A laser cutter's fume duct runs lengthwise under the middle of the cutting table, straight below the beam. It needs a cover that takes beam and slag in its place.

Measure from the duct's centreline, its top face, and the front face of the tubes that join the duct's sides at its rear end. The duct is 160 wide. Damper guides stand 8 out from both its side walls, just below the top, and must stay free of slag. Flush with the duct's top, a cross member lies at 2760 to 2910; it may take a thread. The head can stand anywhere from 335 to 2835. Upright combs have their inner faces 102 either side of the centreline, and slats pass 105 above the duct. The table's end bars, which stay in place too, cross 85 above the duct; their inner faces are at -40 and 2900.

The cover burns away in use. One person must change it with the slats out and the combs left in place. 200 a year, plus spares.

Beam and slag both arrive from above, so a flat lid would collect slag and take the beam square on. I fold a ridge about 52 high with flanks at 39°; slag slides off, and the beam's spot is spread over the slope.

The eaves reach 100 from the centreline. That is 20 past the duct wall, well over the 8 mm guides, and leaves 2 to each comb, so the roof lifts straight out. The flat feet begin at 62 and rest on the duct's top.

It is 3 mm S235, laser-cut and bent on the heavy brake with 5 mm inside radii, then painted. At 2875 long, from 20 to 2895, it covers the head's whole reach, ends on the cross member and passes the table's front bar by 5 as it lifts out. It weighs about 16 kg, which one person can carry. A single M6 screw through the eave at the front end holds it, so a change means one screw.

CAD program (build123d, mm):

```python
"""Duct roof. A wearing ridge that keeps the beam off the duct and the front cross member, and sheds slag clear of the dampers.
x = 0 is the duct's centreline and z = 0 its top face; y = 0 is the roof's rear end, 20 in front of the brief's datum."""

import math
from collections import namedtuple
from build123d import *

Screws = namedtuple("Screws", "kind d length way points")
CAP = "ISO4762"
RIGHT = (1, 0, 0)
FRONT = (0, 1, 0)
UP = (0, 0, 1)
BOTH = (1, -1)
CUT = Mode.SUBTRACT
HERE = Location()
CLEARANCE = {2: 2.4, 3: 3.4, 4: 4.5, 5: 5.5, 6: 6.6, 8: 9, 10: 11}
COUNTERBORE = {2: 4.4, 3: 6.5, 4: 8, 5: 9.5, 6: 11, 8: 14.5, 10: 17.5}


def facing(point, way):
    return Plane(point, z_dir=way).location


LONG_BEND = 5
DUCT_W = 160
ROOF_H = 52
EAVE = 100
ROOF_T = 3
ROOF_L = 2875
ROOF_SCREW = Screws(CAP, 6, 10, UP, [(EAVE - 16, ROOF_L - 15, ROOF_T)])


def outline(points):
    """A sketch through corners (u, v) or (u, v, radius)."""
    if sum(a[0] * b[1] - b[0] * a[1] for a, b in zip(points, points[1:] + points[:1])) < 0:
        points = points[::-1]
    with BuildSketch() as sketch:
        Polygon(*[p[:2] for p in points], align=None)
        for radius in sorted({p[2] for p in points if len(p) > 2 and p[2]}):
            rounded = [p[:2] for p in points if p[2:] == (radius,)]
            fillet([v for v in sketch.vertices() if any(math.dist((v.X, v.Y), p) < 0.001 for p in rounded)], radius)
    return sketch.sketch


def folded(line, t, radius=None):
    """The section of a sheet of thickness t that is bent along its middle line; a corner may name its own inside radius."""
    ways = [(Vector(b[:2]) - Vector(a[:2])).normalized() for a, b in zip(line, line[1:])]
    sides = {1: [], -1: []}
    for point, before, after in zip(line, ways[:1] + ways, ways + ways[-1:]):
        mitre = Vector(-before.Y - after.Y, before.X + after.X) * (t / 2 / (1 + before.dot(after)))
        turn, inside = before.cross(after).Z, point[2] if len(point) > 2 else radius or t
        for s in BOTH:
            sides[s].append((point[0] + s * mitre.X, point[1] + s * mitre.Y, 0 if abs(turn) < 0.001 else inside + t * (s * turn < 0)))
    return sides[1] + sides[-1][::-1]


def prism(axis, start, end, *outlines, mode=Mode.ADD):
    """Extrudes outlines along an axis; they are drawn in (y, z), (x, z) or (x, y)."""
    plane, way = {"x": (Plane.YZ.offset(start), RIGHT), "y": (Plane.XZ.offset(-start), FRONT), "z": (Plane.XY.offset(start), UP)}[axis]
    extrude([plane * outline(points).face() for points in outlines], amount=end - start, dir=way, mode=mode)


def heads(rows, frames=(HERE,)):
    rows = [rows] if isinstance(rows, Screws) else rows
    return [frame * facing(point, row.way) for frame in frames for row in rows for point in row.points]


def drill(rows, frames, d, below, above=0):
    with Locations(*[head * Pos(0, 0, (above - below) / 2) for head in heads(rows, frames or (HERE,))]):
        Cylinder(d / 2, above + below, mode=CUT)


def clear(row, *frames, counterbore=0):
    """Clearance holes for a row of screws, repeated in each frame."""
    drill(row, frames, CLEARANCE[row.d], row.length)
    if counterbore:
        drill(row, frames, COUNTERBORE[row.d], 0, counterbore)


def ridge(eave, foot, high):
    return folded([(-eave, ROOF_T / 2), (-foot, ROOF_T / 2), (0, high), (foot, ROOF_T / 2), (eave, ROOF_T / 2)], ROOF_T, LONG_BEND)


with BuildPart() as roof:
    prism("y", 0, ROOF_L, ridge(EAVE, DUCT_W / 2 - 18, ROOF_H))
    clear(ROOF_SCREW)

result = roof.part
```
